Two battery packs stand side by side in a drone's hull, with a power board and an electronics deck between them. Design what carries all three. Datum: hull centre, y to the tail.

- Packs: 64 x 206 mm each, 2.5 kg, centred at (±76, 25). They rest on 2 mm rubber and lift straight out. A hard landing triples their weight, to 74 N each.
- Two 20 mm straps, 1.5 mm thick, go round each pack at y = -8 and 58.
- Hull: cross ribs at y = -26, 26 and 116, with tops level; M4 threads at (±35, -68) and (±35, 116).
- Deck posts, M4: (±35, -48), (±35, 100). Board posts, M3: (±32, -6), (±32, 46).
- Arm cables lie beyond x = ±113.

Packs must not shift sideways or lengthwise. Soft 3 mm pads may line their sides. 100 a year.

I choose one sheet of 2 mm 5052-H32, laser-cut, bent and anodised. The ribs carry the packs' weight, so the sheet mainly has to hold them in place. It measures 216 x 206 mm, the packs' outer outline.

Six tabs, 40 mm wide and 20 mm high, are bent up at the packs' four ends and two outer sides. Their inside bend is 2.5 mm, which puts each tab 2.5 mm from its pack; a 3 mm pad there is squeezed and takes up the play. The tabs end at x = ±112.5, inside the cables. Round-ended reliefs beside each tab keep the bends from tearing.

Straps pass through 25 x 3 mm slots on the packs' inner side and round the sheet's outer edge, so they tie the packs to the tray and keep them from moving inward. Three windows, 44 mm wide, under each pack save weight and leave 10 mm strips under its long edges. Another window lies under the board. Post and hull holes are 4.5 mm for M4 and 3.4 mm for M3.

The part in CadQuery (millimetres):

```python
"""Battery tray."""

import math

import cadquery as cq

RIB_STUB_Y = 116
TRAY_T = 2
PACK_X = 76
PACK_Y = 25
PACK_W = 64
PACK_L = 206
WINDOW_W = 44
TAB_W = 40
TAB_H = 20
TAB_R = 2.5  # the tabs' bend, and the gap that their pads fill
TRAY_SCREW_X, TRAY_SCREW_YS = 35, (-68, RIB_STUB_Y)
TRAY_WINDOWS = ((-42, 32), (25, 30), (90, 28))  # y and length, under each pack
STRAP_YS, STRAP_W, STRAP_T = (-8, 58), 20, 1.5
BOARD_Y = 20
BOARD_L = 100
BOARD_PITCH = (64, 52)
DECK_POST_YS = (-48, 100)
CLEAR = {3: 3.4, 4: 4.5, 5: 5.5}  # clearance holes


def corners(width, length, x=0, y=0):
    return [(x + i * width / 2, y + j * length / 2) for j in (-1, 1) for i in (-1, 1)]


def both_sides(x, ys):
    return [(side * x, y) for y in ys for side in (-1, 1)]


TRAY_SCREWS = both_sides(TRAY_SCREW_X, TRAY_SCREW_YS)
DECK_POSTS = both_sides(TRAY_SCREW_X, DECK_POST_YS)
BOARD_POSTS = corners(*BOARD_PITCH, y=BOARD_Y)


def bent_up(thickness, radius, height):
    """The section of a flange that leaves a sheet's edge at the origin along X and rises to height."""
    outer = thickness + radius
    s = math.sqrt(0.5)
    return (
        cq.Workplane("XZ")
        .moveTo(0, 0)
        .threePointArc((outer * s, outer - outer * s), (outer, outer))
        .lineTo(outer, height)
        .lineTo(radius, height)
        .lineTo(radius, outer)
        .threePointArc((radius * s, outer - radius * s), (0, thickness))
        .close()
    )


def rounded_plate(places, width, length, radius):
    return (
        cq.Workplane("XY")
        .pushPoints(places)
        .rect(width, length)
        .extrude(TRAY_T)
        .edges("|Z")
        .fillet(radius)
    )


TRAY_TABS = [
    *[((x, PACK_Y + end * PACK_L / 2), end * 90) for x in (-PACK_X, PACK_X) for end in (-1, 1)],
    ((PACK_X + PACK_W / 2, PACK_Y), 0),
    ((-PACK_X - PACK_W / 2, PACK_Y), 180),
]

tray = rounded_plate([(0, PACK_Y)], 2 * PACK_X + PACK_W, PACK_L, 4)
for y, length in TRAY_WINDOWS:
    tray = tray.cut(rounded_plate(both_sides(PACK_X, [y]), WINDOW_W, length, 6))
tray = tray.cut(rounded_plate([(0, BOARD_Y)], WINDOW_W, BOARD_L + 20, 6))

tray = (
    tray.pushPoints(both_sides(PACK_X - PACK_W / 2 - STRAP_T / 2, STRAP_YS))
    .slot2D(STRAP_W + 5, 2 * STRAP_T, 90)
    .cutThruAll()
)
for places, size in ((TRAY_SCREWS + DECK_POSTS, 4), (BOARD_POSTS, 3)):
    tray = tray.pushPoints(places).circle(CLEAR[size] / 2).cutThruAll()

# bend reliefs
reliefs = (
    cq.Workplane("XY")
    .pushPoints([(0, side * (TAB_W / 2 + TRAY_T)) for side in (-1, 1)])
    .slot2D(4 * TRAY_T, 2 * TRAY_T)
    .extrude(TRAY_T)
)
tab = bent_up(TRAY_T, TAB_R, TAB_H).extrude(TAB_W / 2, both=True)
for (x, y), angle in TRAY_TABS:
    tray = tray.cut(reliefs.rotate((0, 0, 0), (0, 0, 1), angle).translate((x, y, 0)))
    tray = tray.union(tab.rotate((0, 0, 0), (0, 0, 1), angle).translate((x, y, 0)))

result = tray
```
